In a drone's back, under a hatch, lies a 1.2 kg parachute that packs into about 2.3 litres. Design its box.

Datum: the body's axis; distances behind the nose, heights above the axis.

- Hatch opening: 260 × 150, corners 15, middle at 945. Skin inside radius 100.5. The lid, as thick as the skin, needs a seat all round.
- Two tapping screws, 2.9 mm, through the skin at 1,120, 24° each side of the top.
- Fuel units below rise to −14 and are serviced through the box, past a loose 3 mm floor.
- Two keel horns, 46 across outside, stand from 1,056 back and carry a 28 mm spool at 1,088, height 90, with screw heads 53 across. The bridle enters between them above height 60.
- Front: a latch servo on a bracket, 64 wide (22 right to 42 left), heights 33 to 84, fitted from inside. Its 2.9 mm screws are 29 right and 49 left, height 46. Its finger sweeps 28 each way at heights 72 to 84.
- Launch at 8 g. 60 a year.

Seat, recess, windows and screw points all meet in one thin box. Sintered PA12 makes them in a single piece without a tool.

The inside is 250 × 140 mm, 5 mm in from the opening all round, and holds just over 3 litres. The side walls are 1.6 mm. A 2 mm rim, 164 mm wide, is bonded under the skin; the 5 mm that shows inside the opening seats the lid, except for 56 mm in the middle of the rear edge, which must stay open for the bridle and the spool. There the box misses the seat all round that the brief asks for, so the lid must have a rib under its skin, just ahead of the gap, to keep its edge stiff.

The underside is at −4, clear of the fuel units. An 8 mm ledge carries the loose floor, which lifts out for service.

At the rear a niche reaches 17 mm into the box and keeps the horns off the canopy. It ends at height 60; above it the wall is open for the bridle, and wider near the spool for its screw heads.

At the bracket the front wall is 6.5 mm thick so that the screws can bite, with a window for servo and finger. Two 8 mm bosses take the skin screws.

The model, in CadQuery:

```python
"""Parachute box. Its rim is bonded under the skin and seats the lid; a niche behind keeps the keel's horns off the canopy, and it carries the latch bracket in front.
x runs forward from the nose, so distances behind it are negative; y is to the left, z up from the body's axis."""

import math
import cadquery as cq

T_SHEET = 3.04
PILOT = 2.3
BODY_R = 102.5
SKIN = 2
BORE_R = BODY_R - SKIN
HATCH = (-945, 260, 150, 15)
KEEL_Y = 20
KEEL_Z = (-95, -62)
KEEL_OUT = KEEL_Y + T_SHEET
BOX_WALL = 1.6
BOX_FLOOR = -4
BOX_SEAT = 5
BOX_LEDGE = 8
BOX_RIM_X = (-813.5, -1128)
BOX_RIM_W = 164
SCREW_BOSS_D = 8
SCREW_BOSS_L = 8
SPOOL_AT = (-1088, 90)
HORN_OUTLINE = [(-1056, KEEL_Z[1]), (SPOOL_AT[0] + 11, SPOOL_AT[1] + 6.5), (SPOOL_AT[0] - 11, SPOOL_AT[1] + 6.5), (-1112, -24), (-1128, KEEL_Z[1])]
LATCH_SERVO_AT = (-803, 62)
BRACKET_Y = (-22, 42)
BRACKET_LOW = 32
BRACKET_SCREWS = [(-29, 46), (49, 46)]
BOX_SCREWS = [(-1120, 66), (-1120, 114)]
ARM_FACE = 17
ARM_T = 3
X = cq.Vector(1, 0, 0)


def radial(angle):
    """Outward from the body's axis; 0 is to the left, 90 up."""
    return cq.Vector(0, math.cos(math.radians(angle)), math.sin(math.radians(angle)))


def block(x, y, z):
    """A box between two values on each axis."""
    size = [abs(b - a) for a, b in (x, y, z)]
    return cq.Workplane("XY").box(*size, centered=False).translate((min(x), min(y), min(z)))


def rod(d, start, way, length):
    return cq.Workplane(cq.Plane(origin=start, normal=way)).circle(d / 2).extrude(length)


def hatch_block(hatch, less, z, height):
    x, length, width, corner = hatch
    return (
        cq.Workplane("XY", origin=(x, 0, z))
        .rect(length - 2 * less, width - 2 * less)
        .extrude(height)
        .edges("|Z")
        .fillet(corner - less)
    )


BOX_FRONT = HATCH[0] + HATCH[1] / 2 - BOX_SEAT
BOX_REAR = HATCH[0] - HATCH[1] / 2 + BOX_SEAT
FINGER_Z = LATCH_SERVO_AT[1] + ARM_FACE - ARM_T
HORN_NOTCH = HORN_OUTLINE[0][0]
NICHE_X, NICHE_Y, NICHE_TOP = HORN_NOTCH + 2 * BOX_WALL, KEEL_OUT + 1 + 2 * BOX_WALL, 60

# Box and bracket mount, trimmed to the bore
part = (
    hatch_block(HATCH, BOX_SEAT - BOX_WALL, BOX_FLOOR, 2 * BODY_R)
    .union(block((BOX_FRONT, BOX_RIM_X[0]), (-58, 58), (BRACKET_LOW - 4, BODY_R)))
    .intersect(cq.Workplane("YZ", origin=(-1200, 0, 0)).circle(BORE_R - 1).extrude(500))
)

# Rim under the skin, with its screw bosses
rim = (
    cq.Workplane("YZ", origin=(min(BOX_RIM_X), 0, 0))
    .circle(BORE_R)
    .circle(BORE_R - 2)
    .extrude(abs(BOX_RIM_X[1] - BOX_RIM_X[0]))
    .intersect(block(BOX_RIM_X, (-BOX_RIM_W / 2, BOX_RIM_W / 2), (0, BODY_R)))
)
part = part.union(rim)
for x, a in BOX_SCREWS:
    part = part.union(rod(SCREW_BOSS_D, X * x + radial(a) * (BORE_R - 1), radial(a) * -1, SCREW_BOSS_L - 1))

# Inside of the box and the opening in its floor
part = (
    part
    .cut(hatch_block(HATCH, BOX_SEAT, BOX_FLOOR + BOX_WALL, 2 * BODY_R))
    .cut(hatch_block(HATCH, BOX_SEAT + BOX_LEDGE, BOX_FLOOR, BOX_WALL))
)

# Niche for the keel's horns
part = part.union(block((BOX_REAR - BOX_WALL, NICHE_X), (-NICHE_Y, NICHE_Y), (BOX_FLOOR, NICHE_TOP)))
for y, z in ((KEEL_OUT + 1, BOX_FLOOR), (KEEL_OUT + 5, SPOOL_AT[1] - 10)):
    part = part.cut(block((BOX_RIM_X[1] - 1, HORN_NOTCH), (-y, y), (z, BODY_R)))

# Latch bracket's window, the finger's slot and the pilot holes
part = (
    part
    .cut(block((BOX_FRONT - 1, BOX_RIM_X[0] + 1), (BRACKET_Y[0] - 0.4, BRACKET_Y[1] + 0.4), (BRACKET_LOW, FINGER_Z + 8)))
    .cut(block((BOX_FRONT - 1, BOX_RIM_X[0] + 1), (-28, 28), (FINGER_Z - 4, FINGER_Z + 8)))
    .cut(cq.Workplane("YZ", origin=(BOX_FRONT, 0, 0)).pushPoints(BRACKET_SCREWS).circle(PILOT / 2).extrude(7))
)
for x, a in BOX_SCREWS:
    part = part.cut(rod(PILOT, X * x + radial(a) * (BODY_R + 1), radial(a) * -1, 13))

result = part
```
